- Purpose: press a row of three battery packs down when the hatch above them is shut, so that they don't jump as the robot drops off a step.
- The packs are 62 mm wide along the row and 112 mm across it, at a pitch of 62.5 mm. Datum: the row's middle line, on the packs' tops.
- Across the row, each pack's connector begins 13 mm to one side of that line, and its pull tab 23 mm to the other. Neither may be pressed.
- The hatch has a flat land over the middle line, 183 x 16 mm, 8 mm above the packs. Allow 1 mm either way for scatter.
- The hatch is closed by hand screws, and comes off at each change of packs.
- 600 a year, two per robot.

A spring that must reach three packs of slightly different height, and be shut by hand, is best a strip of soft foam.

One strip serves the whole row. It takes the full land, 183 x 16 mm, and so bears on the middle of every pack. Its edge lies 8 mm from the middle line, which keeps it 5 mm off the connectors and 15 mm off the pull tabs.

The foam is 12 mm thick when free and 8 mm when fitted. That squeeze of 4 mm becomes 3 to 5 mm over the scatter, so no pack is left loose.

The strip is die cut from sheet, with 3 mm corner radii, and glued to the hatch so that it leaves with it and can't fall among the packs.

The model, in CadQuery:

```python
"""Battery pad, drawn free: y = 0 is its own row's middle line, z = 0 the face that rests on the packs, and the middle of the row's length lies at x = -69."""

import cadquery as cq

PACK = (62, 112, 127)
PACK_GAP = 0.5
PACKS_X = -69
PAD_W = 16
PAD_T = 12

pad = (
    cq.Workplane("XY", origin=(PACKS_X, 0, 0))
    .box(3 * PACK[0] + 2 * PACK_GAP - 2 * 2, PAD_W, PAD_T, centered=(True, True, False))
    .edges("|Z")
    .fillet(3)
)

result = pad
```
